In a truck's hydraulic gear pump, oil at delivery pressure creeps along the gear journals through their roller bearings. This part sits behind a bearing and throttles that oil on its way to the space beyond, which is drained in two of the three places.

- Journal: 34.99 mm, turning at up to 2,200 rpm.
- Seat: 46.97 mm bore, shared with the bearing. It ends in a shoulder with a 38 mm hole, and can be bored up to 8 mm deeper than the bearing.
- The bearing lets the journal move 0.02 mm off centre. The bearing must carry the side load, not this part.
- Pressure: 200 bar on the bearing side, almost none behind where that space is drained.
- Leak: at most 10 l/min with oil at 0.026 Pa s, wherever the journal lies.
- Mineral oil up to 80 °C.
- It must go in by hand.
- Three per pump, 9,000 a year.

A close gap does the sealing here, as the brief allows some leakage and the journal runs fast. The part is a plain ring turned from CuSn12 bronze, which tolerates a brief touch by a steel journal.

The bore is 35.06 mm, 0.035 mm from the journal all round. The journal can move 0.02 and the ring 0.015 in its seat, which together just use up that gap. The bearing therefore keeps the load.

The ring is 6 mm long, or 5 mm between its 0.5 mm edge breaks. Centred, it passes π × 35 × 0.035³ × 20 / (12 × 2.6e-8 × 5) = 60,000 mm³/s, or 3.6 l/min. With the journal against one side the leak grows up to 2.5 times, to about 9 l/min, still under 10.

At 46.94 mm outside it slides into the seat with 0.03 mm of play. Where the space beyond is drained, oil pressure holds it against the shoulder, which shuts the way round its outside.

The part in build123d (millimetres):

```python
"""Ring seal."""

from build123d import *

EDGE = 0.5
RING_D, RING_BORE, RING_L = 46.94, 35.06, 6


def rod(d, start, end, places=((0, 0),), mode=Mode.ADD):
    with Locations(*[(x, y, (start + end) / 2) for x, y in places]):
        Cylinder(d / 2, abs(end - start), mode=mode)


def bore(d, start, end, places=((0, 0),)):
    rod(d, start, end, places, Mode.SUBTRACT)


outside = RING_D
inside = RING_BORE
length = RING_L
edge = EDGE

with BuildPart() as part:
    rod(outside, 0, length)
    bore(inside, 0, length)
    if edge:
        chamfer(part.edges().filter_by(GeomType.CIRCLE), edge)

result = part.part
```
